The upper run of a rover's track is held up by a post, and a small roller on the post's inner side has to carry the plastic ribs of the links. It turns on a fixed steel sleeve, 6 mm in diameter and 11 mm long, clamped between the post and a washer. The post's rounded end reaches 3.8 mm above the sleeve's axis, and the track must not touch it. The track runs at up to 0.55 m/s and can press with 12 N when the rover reverses hard. Dust is normal, and nobody will oil it. 40 a year.

Unoiled running on steel points to acetal, so the roller is its own bearing. It is turned and reamed from rod, as 40 a year need no mould.

The diameter is 10 mm. Its surface then stands 5 mm above the axis, 1.2 mm higher than the post's end, which keeps the ribs off the metal. At 0.55 m/s it turns at about 1,050 rpm.

The bore is 6.1 mm, 0.1 mm over the sleeve. The length is 10.6 mm, so 0.4 mm of end play remains when the 11 mm sleeve is clamped and the bolt cannot pinch the roller.

Even if it takes the whole 12 N, the bearing pressure is 12 / (6 × 10.6) = 0.19 MPa, which is very low for acetal. The outer edges are chamfered 0.4 mm and the bore 0.3 mm.

The part in OpenSCAD (millimetres):

```openscad
// Inner roller.

$fn = 96;

LEAD_IN = 0.3;
ROLLER_D = 10;
ROLLER_BORE = 6.1;
INNER_SLEEVE_L = 11;
ROLLER_PLAY = 0.4;

outer = ROLLER_D;
inner = ROLLER_BORE;
length = INNER_SLEEVE_L - ROLLER_PLAY;
edge = 0.4;

// Half section: x is the radius, y runs along the axis.
module section() {
    polygon([
        [inner / 2 + LEAD_IN, 0],
        [outer / 2 - edge, 0],
        [outer / 2, edge],
        [outer / 2, length - edge],
        [outer / 2 - edge, length],
        [inner / 2 + LEAD_IN, length],
        [inner / 2, length - LEAD_IN],
        [inner / 2, LEAD_IN]
    ]);
}

rotate_extrude() section();
```
